A gear reducer stands on a small hollow pedestal, and we need the two long side walls of that pedestal, 80 pieces a year. Each stands between two horizontal plates 61 mm apart, with its outer face 92 mm from the pedestal's middle; the end walls fit between the side walls, and their outer faces are 125 mm from the middle. Four M12 studs run down through the pedestal, 76 mm from the middle toward the side walls, and can shift 1.5 mm when the gears are set. Tightened, each stud presses the pedestal together with up to 40 kN.

The wall is a short strut under the clamping force. If the two side walls took all 160 kN, each would carry 80 kN on 250 x 8 = 2,000 mm2, or 40 MPa, which S235 bears easily.

Strength would allow less, and room forbids more. A stud's outside reaches 76 + 6 + 1.5 = 83.5 mm from the middle, while an 8 mm wall begins at 84 mm. A 10 mm wall would foul the stud.

The piece is a plain rectangle, 250 x 61 mm, long enough to cover the end walls. It is laser-cut, so that both bearing edges are parallel, and painted once welded.

The model, in FreeCAD:

```python
"""Pedestal cheek: one side wall, drawn lying flat about its own middle. x runs along the wall, y is its height and z its thickness."""

import FreeCAD as App
import Part
from FreeCAD import Vector

DECK_Z = 140
TILT_Z = 740
TILT_PINION_Z = TILT_Z - 189
REDUCER_H = 320
PEDESTAL_L = 250
PEDESTAL_WALL = 8
PEDESTAL_T = 15
PEDESTAL_TOP = TILT_PINION_Z - REDUCER_H
PEDESTAL_H = PEDESTAL_TOP - DECK_Z - 2 * PEDESTAL_T

cheek = Part.makeBox(PEDESTAL_L, PEDESTAL_H, PEDESTAL_WALL, Vector(-PEDESTAL_L / 2, -PEDESTAL_H / 2, 0))

result = cheek
Part.show(result)
```
